We need the link between shoulder and elbow of a 30 kg robot arm, 300 a year. It joins two reducer outputs on parallel axes 850 mm apart. Both output faces lie in one plane, our datum, and look the same way.

- Each output: 246 mm across, pilot 90 × 6 mm, 12 mm pin on radius 112, eighteen M10 threads on radius 112 and six M14 on radius 87, in three groups.
- Reducer bodies, 252 mm across, stand behind the outputs and begin 27 mm behind the datum. Screw heads on their wider flanges begin 117 mm behind the datum.
- Rubber stops, 40 mm across, stand on radius 202, 88 mm behind the datum. At the travel limits their faces are 62 and 32 mm from the centre line at the shoulder, and 32 mm on both sides at the elbow.
- A notch on each reducer's flange marks zero, on radius 156, with its top 115 mm behind the datum. This part holds a gauge cartridge over each, M10 × 1 and 18 mm long.
- A 50 mm cable conduit must pass from joint to joint, protected. An earth lead in it ends on an M5 screw in this part.

Peak torque is 7,005 N m at the shoulder and 4,151 N m at the elbow. The shoulder motor also lifts this part, so mass counts.

The shoulder carries this part's weight, so it is cast aluminium. A sand casting with one long core gives a closed hollow beam, stiff in bending and twist, and the conduit runs inside it. The beam's walls are about 12 mm.

Both reducer seats face the same way, so they are milled in one clamping, which keeps the axes parallel. Each seat has a 20 mm floor. Its screws go in from an open recess on the outer side, where a key reaches them. Even at only 30 kN each, the eighteen M10 screws hold 18 × 30 × 0.15 × 0.112 = 9.1 kN m by friction, above the 7.0 kN m peak.

Collars reach back around the reducers and end 107 mm behind the seats, 10 mm short of the screw heads. Their own walls thin from 7 mm at the beam to 4 mm at the rim, so the cast lugs that meet the stops stand on the beam, against the collars, with flanks 60 and 30 mm from the centre line at the shoulder and 30 mm at the elbow. An ear on each collar holds the gauge cartridge; it overhangs, so the mould needs a small side core between it and the beam. A flat wall in each recess takes the conduit's gland. Two outer pads have M8 threads.

The model, in CadQuery:

```python
"""Link arm. x runs from the shoulder's axis, A2, to the elbow's, A3. The datum is the plane y = -215, and behind it is toward +y."""

import cadquery as cq
import math

LINK_LENGTH = 850
STOCK = 3  # on the machined faces of castings
DRAFT = math.tan(math.radians(1.5))
LEAD_IN = 0.5
WASHER_T = 0.6
TERMINAL_T = 1.7
PITCH = {3: 0.5, 4: 0.7, 5: 0.8, 6: 1, 8: 1.25, 10: 1.5, 12: 1.75, 14: 2, 16: 2}
TAP_DRILL = {3: 2.5, 4: 3.3, 5: 4.2, 6: 5, 8: 6.8, 10: 8.5, 12: 10.2, 14: 12, 16: 14}
CLEAR = {3: 3.4, 4: 4.5, 5: 5.5, 6: 6.6, 8: 9, 10: 11, 12: 13.5, 14: 15.5, 16: 17.5}
HEAD = {3: (5.5, 2.5), 4: (7, 3), 5: (8.5, 4), 6: (10, 5), 8: (13, 6), 10: (16, 8), 12: (18, 10), 14: (21, 12), 16: (24, 14)}  # ISO 4762: head, key
POINT = 0.5 / math.tan(math.radians(59))  # a drill's point, per mm of diameter
NOTCH_PROUD = 2
GAUGE_THREAD, GAUGE_PIN, GAUGE_GAP, GAUGE_BOSS_R = 10, 2, 1, 11
GAUGE_LENGTHS = {"A1": 62, "A2": 18, "A3": 18, "A4": 18, "A5": 30}
LINK_GAUGE_ANGLES = {"A2": 120, "A3": 45}
CASE_T = 20
CASE_CIRCLE, CASE_SCREW = 156, 10
OUTPUT_Z = 147
OUTPUT_R = 123
OUTPUT_PILOT_R = 45
OUTPUT_PILOT_L = 6
CLUSTER_R, CLUSTER_STEP, CLUSTER_BIG_R, CLUSTER_BIG_STEP = 112, 13, 87, 19
FLOOR_T = 20  # what the output screws clamp
SEAT_Y = -68  # where the flanges of both reducers are bolted to their housings, 147 behind the datum
LINK_INNER = -170
COLLAR_Y = -108
COLLAR_R = 139
LINK_FLOOR = SEAT_Y - OUTPUT_Z - FLOOR_T
RECESS_R, RECESS_FLAT, RECESS_EYE_R, POCKET_R = 123, 112, 68, 130
LINK_WALL = 12
LINK_STATIONS = (150, 280, 420, 560, 680)
LINK_ROWS = [(-170, 124, 120, 116, 106, 98, 91, 93), (-178, 134, 130, 129, 121, 112, 105, 107), (-196, 141, 139, 137, 130, 120, 112, 114), (-226, 143, 141, 139, 132, 122, 114, 116),
             (-275, 139, 138, 133, 126, 117, 109, 111), (-322, 135, 135, 122, 111, 103, 97, 101), (-372, 131, 131, 104, 88, 81, 78, 84)]
LINK_FACE = [(-160, -262), (-120, -277), (-60, -305), (0, -329), (70, -351), (150, -363), (300, -367), (500, -367), (640, -363), (715, -352), (765, -325), (810, -297), (880, -283), (1000, -270)]
LINK_PADS, LINK_PAD_Y, LINK_PAD_HOLES = (216, 638), -371, 30
LINK_GLAND_Y = (-320, -303)
CAM_R, CAM_FROM, CAM_TO, CAM_Y, CAM_HOLES = 181, -150, -84, (-166, -200), (-92, -96, -143)
LUG_R = 216  # the lugs that strike the buffers
CONDUIT_D = 50
GLAND_CIRCLE = 31
HERE = cq.Location()
OVER = cq.Location(cq.Vector(0, 0, 0), cq.Vector(1, 0, 0), 180)


def pos(x, y, z):
    return cq.Location(cq.Vector(x, y, z))


def turn(degrees):
    return cq.Location(cq.Vector(0, 0, 0), cq.Vector(0, 0, 1), degrees)


def polar(r, degrees):
    return r * math.cos(math.radians(degrees)), r * math.sin(math.radians(degrees))


def aim(origin, way):
    """The place at origin that looks along way, which is x or -x; its x is the piece's y."""
    return cq.Location(cq.Plane(origin, (0, 1, 0), way))


def radial(r, degrees, z):
    """The place on a cylinder about z that looks outward."""
    return turn(degrees) * pos(r, 0, z) * cq.Location(cq.Vector(0, 0, 0), cq.Vector(0, 1, 0), 90)


def side(y, x=0.0, z=0.0):
    """The place at y that looks toward -y, with the piece's x and z as its x and y."""
    return cq.Location(cq.Plane((x, y, z), (1, 0, 0), (0, -1, 0)))


def outline(corners):
    """A closed wire from corners (a, b); (a, b, radius) is rounded."""
    face = cq.Face.makeFromWires(cq.Wire.makePolygon([cq.Vector(c[0], c[1], 0) for c in corners], close=True))
    for corner in corners:
        if len(corner) > 2 and corner[2]:
            point = cq.Vector(corner[0], corner[1], 0)
            face = face.fillet2D(corner[2], [min(face.Vertices(), key=lambda v: (v.Center() - point).Length)])
    return face.outerWire()


def spun(corners, at=HERE, degrees=360):
    """The solid that the outline (radius, height) gives about the z of a place."""
    profile = outline(corners).moved(cq.Location(cq.Plane.named("XZ")))
    return cq.Workplane("XZ").add(profile).toPending().revolve(degrees, (0, 0, 0), (0, 1, 0)).val().moved(at)


def rod(r, low, high, at=HERE):
    return cq.Workplane("XY").circle(r).extrude(high - low).val().moved(at * pos(0, 0, low))


def prism(corners, low, high, at=HERE):
    return cq.Workplane("XY").add(outline(corners)).toPending().extrude(high - low).val().moved(at * pos(0, 0, low))


def oblong(width, height, radius, x=0.0, y=0.0):
    return [(x + i * width / 2, y + j * height / 2, radius) for i, j in ((-1, -1), (1, -1), (1, 1), (-1, 1))]


def tapered(levels, at=HERE):
    """A drafted body through outlines: (height, corners), ..."""
    return cq.Solid.makeLoft([outline(corners).moved(pos(0, 0, h)) for h, corners in levels], True).moved(at)


def boss(width, height, radius, low, high, at=HERE, slope=DRAFT):
    """An oblong boss, width x height at high, that grows toward low."""
    tall = abs(high - low)
    foot = outline(oblong(width + 2 * tall * slope, height + 2 * tall * slope, radius + tall * slope))
    body = cq.Workplane("XY").add(foot).toPending().extrude(tall, taper=math.degrees(math.atan(slope)))
    return body.val().moved(at * pos(0, 0, low) * (HERE if high > low else OVER))


def even(rows, count):
    """Rows at even steps, on curves that pass through the given ones and never overshoot them."""
    steps = [math.hypot(b[0] - a[0], max(abs(v - u) for u, v in zip(a[1:], b[1:]))) for a, b in zip(rows, rows[1:])]
    rates = [[(v - u) / h for u, v in zip(a, b)] for a, b, h in zip(rows, rows[1:], steps)]
    slopes = [rates[0], *([2 * p * q / (p + q) if p * q > 0 else 0 for p, q in zip(a, b)] for a, b in zip(rates, rates[1:])), rates[-1]]
    out = []
    for i in range(count):
        s, k = i * sum(steps) / (count - 1), 0
        while k < len(steps) - 1 and s > steps[k]:
            s, k = s - steps[k], k + 1
        t, h = s / steps[k], steps[k]
        out.append([(1 + 2 * t) * (1 - t) ** 2 * a + t * (1 - t) ** 2 * h * p + t * t * (3 - 2 * t) * b + t * t * (t - 1) * h * q for a, b, p, q in zip(rows[k], rows[k + 1], slopes[k], slopes[k + 1])])
    return out


def drilled(at, d, depth):
    return spun([(0, 2), (0, -depth - POINT * d), (d / 2, -depth), (d / 2, 2)], at)


def tapped(at, size, deep, through=False, pitch=0):
    pitch, core = pitch or PITCH[size], size - pitch if pitch else TAP_DRILL[size]
    depth = deep + (3.6 if through else 2.5) * pitch
    end = deep + (2 * pitch if through else 0)
    return spun([(0, 2), (0, -depth - POINT * core), (core / 2, -depth), (core / 2, -end), (size / 2, -end), (size / 2, 2)], at)


def screw_thread(at, size, length, grip):
    """The blind tapped hole for a screw; grip: from under its head to the tapped face."""
    return tapped(at, size, length - grip + 1.5 * PITCH[size])


def over_notch(notch, axis):
    """Where the cartridge stands when it is over its notch."""
    return notch * pos(0, 0, NOTCH_PROUD + GAUGE_GAP + GAUGE_PIN + GAUGE_LENGTHS[axis])


def seat(at, r, deep, inner=0.0):
    """A bore with a lead-in, deep below the face at this place."""
    return spun([(inner, -deep), (r, -deep), (r, -LEAD_IN), (r + 2 * LEAD_IN, LEAD_IN), (r, LEAD_IN), (r, 1), (inner, 1)], at)


LINK_EYES = (side(SEAT_Y) * turn(180), side(SEAT_Y, LINK_LENGTH))  # where the reducers stand, turned as their outputs are
CLUSTERS = (0, 120, 240)
OUTPUT_BOLTS = [polar(CLUSTER_R, a + k * CLUSTER_STEP / 2) for a in CLUSTERS for k in range(-5, 6, 2)]  # M10
OUTPUT_BIG_BOLTS = [polar(CLUSTER_BIG_R, a + k * CLUSTER_BIG_STEP / 2) for a in CLUSTERS for k in (-1, 1)]  # M14
DOWEL_D, DOWEL_ANGLE = 12, 60
OUTPUT_DOWEL = pos(*polar(CLUSTER_R, DOWEL_ANGLE), OUTPUT_Z)
CASE_NOTCH = pos(CASE_CIRCLE, 0, CASE_T + CASE_SCREW)  # on a pad between two screw heads

LUG_SIDES = ((-60, 30), (-30, 30))  # the flanks of the lugs at A2 and A3


def link_plan(y, r2, r3, *halves):
    """The link arm's outline at y: two eyes and the waisted flanks between them."""
    lean2, lean3 = math.degrees(math.asin((r2 - halves[0]) / 110)), math.degrees(math.asin((r3 - halves[-1]) / 130))
    edges = []
    ends = [(polar(r2, 90 - lean2), polar(1, -lean2)), ((LINK_LENGTH + polar(r3, 90 + lean3)[0], polar(r3, 90 + lean3)[1]), polar(1, lean3))]
    for way in (1, -1):
        points = [cq.Vector(u, y, way * v) for u, v in (ends[0][0], *zip(LINK_STATIONS, halves), ends[1][0])]
        tangents = [cq.Vector(t[0], 0, way * t[1]) for _, t in ends]
        edges.append(cq.Edge.makeSpline(points, tangents=tangents, parameters=[0, *LINK_STATIONS, LINK_LENGTH - 20], scale=False))
    for ((u, v), _), tip in zip(ends, (-r2, LINK_LENGTH + r3)):
        edges.append(cq.Edge.makeThreePointArc(cq.Vector(u, y, v), cq.Vector(tip, y, 0), cq.Vector(u, y, -v)))
    return cq.Wire.assembleEdges(edges)


def link_section(u, near, far, half, top_half):
    middle = far - 0.5 * (far - near)
    section = outline([(far, -half + 4, 24), (far, half - 4, 24), (middle, half, 60), (near, top_half, 14), (near, -top_half, 14), (middle, -half, 60)])
    return section.moved(cq.Location(cq.Plane((u, 0, 0), (0, 1, 0), (1, 0, 0))))


LINK_GLANDS = [aim((RECESS_FLAT, LINK_GLAND_Y[0], 0), (-1, 0, 0)) * turn(90), aim((LINK_LENGTH - RECESS_FLAT, LINK_GLAND_Y[1], 0), (1, 0, 0)) * turn(90)]
LINK_GAUGES = {axis: side(SEAT_Y, u) * turn(LINK_GAUGE_ANGLES[axis]) * over_notch(CASE_NOTCH, axis) for axis, u in (("A2", 0), ("A3", LINK_LENGTH))}
GAUGE_BOSS_T = 14
LINK_EARTH = aim((RECESS_FLAT, LINK_GLAND_Y[0], 44), (-1, 0, 0))  # beside the gland


def gauge_ear(reach):
    """An ear round a cartridge, which reaches back so far along -x."""
    return [(-reach, -GAUGE_BOSS_R - 5), (GAUGE_BOSS_R, 1 - GAUGE_BOSS_R, 9), (GAUGE_BOSS_R, GAUGE_BOSS_R - 1, 9), (-reach, GAUGE_BOSS_R + 5)]


def link_skin():
    """The link arm's outside as cast, before its recesses are cored."""
    beam = cq.Solid.makeLoft([link_plan(*row) for row in even(LINK_ROWS, 12)])
    beyond = (
        cq.Workplane("XY", origin=(0, 0, -400))
        .spline(LINK_FACE)
        .lineTo(LINK_FACE[-1][0], -450)
        .lineTo(LINK_FACE[0][0], -450)
        .close()
        .extrude(800)
    )
    seat_y = -SEAT_Y + OUTPUT_Z - STOCK
    link = cq.Workplane(obj=beam).cut(beyond).faces("%EXTRUSION").edges().fillet(5)
    for u, way, (low, high) in ((0, 1, LUG_SIDES[0]), (LINK_LENGTH, -1, LUG_SIDES[1])):
        link = (
            link.union(spun([(0, -COLLAR_Y), (COLLAR_R - 2, -COLLAR_Y, 3), (COLLAR_R + 0.5, 212), (0, 212)], side(0, u)))
            .union(boss(LUG_R - 100, high - low, 8, 180, -COLLAR_Y + 2, side(0, u + way * (LUG_R + 100) / 2, (low + high) / 2)))
            .cut(boss(LUG_R - 164, high - low - 34, 10, 100, -LINK_INNER - 2, side(0, u + way * (LUG_R + 132) / 2, (low + high) / 2), 0.05))
        )
    cam = [(130, -CAM_Y[0] - 2), (CAM_R - 1, -CAM_Y[0], 3), (CAM_R, -CAM_Y[1], 5), (130, -CAM_Y[1] + 24)]
    link = link.union(spun(cam, side(0) * turn(CAM_FROM), CAM_TO - CAM_FROM))
    link = link.union(tapered([(190, oblong(46, 50, 14, 139)), (226, oblong(50, 54, 16, 139)), (250, oblong(26, 40, 10, 124))], side(0, LINK_LENGTH)))  # the boss at the eye's crown
    for at in LINK_GAUGES.values():
        link = link.union(prism(gauge_ear(22), -GAUGE_BOSS_T, 0, at))
    for u in LINK_PADS:
        link = link.union(boss(38, 76, 12, 355, -LINK_PAD_Y + STOCK, side(0, u), 0.1))
    for u in (0, LINK_LENGTH):  # pockets for the reducers, with stock on the seat
        link = link.cut(spun([(0, 100), (POCKET_R + 3, 100), (POCKET_R, seat_y, 3), (OUTPUT_PILOT_R - STOCK, seat_y),
                              (OUTPUT_PILOT_R - STOCK - 0.4, seat_y + 11, 1), (0, seat_y + 11)], side(0, u)))
    return link


def link_cores():
    """Both recesses, and the hollow that joins them."""
    far, near, floor = LINK_INNER - LINK_WALL, LINK_FACE[6][1] + LINK_WALL, -LINK_FLOOR + 1.5
    rows = [(146, near + 6, far, 122, 90), (280, near + 1, far, 116, 79), (420, near, far, 107, 72), (560, near + 2, far, 99, 69), (704, near + 13, far, 101, 77)]
    hollow = cq.Solid.makeLoft([link_section(*row) for row in rows])
    core = cq.Workplane(obj=hollow).faces("<X or >X").edges().fillet(10)
    for u in LINK_PADS:  # metal for the pads' threads
        core = core.cut(boss(30, 60, 12, 360, 346, side(0, u), 0.5))
    for u, gland in zip((0, LINK_LENGTH), LINK_GLANDS):
        recess = spun([(0, floor - 2), (RECESS_EYE_R - 2, floor - 2), (RECESS_EYE_R, floor), (RECESS_R, floor, 1), (RECESS_R + 2, 400), (0, 400)], side(0, u))
        core = core.union(cq.Workplane(obj=recess).cut(bulkhead(gland))).union(rod(CONDUIT_D / 2 + 1, -45, 5, gland))
    return core


def bulkhead(gland):
    """The flat wall on which a conduit's gland stands."""
    x = gland.toTuple()[0][0]
    way = 1 if x < LINK_LENGTH / 2 else -1
    return prism([(x, -420), (x + 30 * way, -420), (x + 30 * way, LINK_FLOOR + 5), (x, LINK_FLOOR + 5)], -80, 80)


def link_cuts():
    """What is machined: the milled faces, the counterbores and the holes."""
    milled, counterbores = [], []
    holes = [*(tapped(at * pos(0, 0, -GAUGE_BOSS_T) * OVER, GAUGE_THREAD, GAUGE_BOSS_T, True, 1) for at in LINK_GAUGES.values()),
             screw_thread(LINK_EARTH, 5, 12, WASHER_T + TERMINAL_T),
             *(tapped(side(0) * radial(CAM_R, a, -sum(CAM_Y) / 2), 5, 10) for a in CAM_HOLES),
             tapped(aim((LINK_LENGTH + 163, -208, 0), (1, 0, 0)), 10, 16)]
    for eye, gland in zip(LINK_EYES, LINK_GLANDS):
        face = eye * pos(0, 0, OUTPUT_Z) * OVER
        milled += [rod(OUTPUT_R + 3, 0, STOCK + 1, face), seat(face, OUTPUT_PILOT_R, OUTPUT_PILOT_L + 1, OUTPUT_PILOT_R - 16)]
        holes.append(drilled(eye * OUTPUT_DOWEL * OVER, DOWEL_D, 13))
        for size, bolts in ((10, OUTPUT_BOLTS), (14, OUTPUT_BIG_BOLTS)):
            for x, y in bolts:
                holes.append(drilled(eye * pos(x, y, OUTPUT_Z) * OVER, CLEAR[size], FLOOR_T + 0.5))
                counterbores.append(rod((HEAD[size][0] + 2) / 2, 0, STOCK, eye * pos(x, y, OUTPUT_Z + FLOOR_T)))
        holes += [screw_thread(gland * pos(way * GLAND_CIRCLE, 0, 0), 4, 16, 8) for way in (1, -1)]
    for u in LINK_PADS:
        milled.append(prism(oblong(44, 82, 12), 0, STOCK + 1, side(LINK_PAD_Y, u)))
        holes += [tapped(side(LINK_PAD_Y, u, way * LINK_PAD_HOLES / 2), 8, 14) for way in (1, -1)]
    return milled, counterbores, holes


piece = link_skin().cut(link_cores())
for tools in link_cuts():
    piece = cq.Workplane(obj=piece.val().cut(*tools)).clean()

result = piece
```
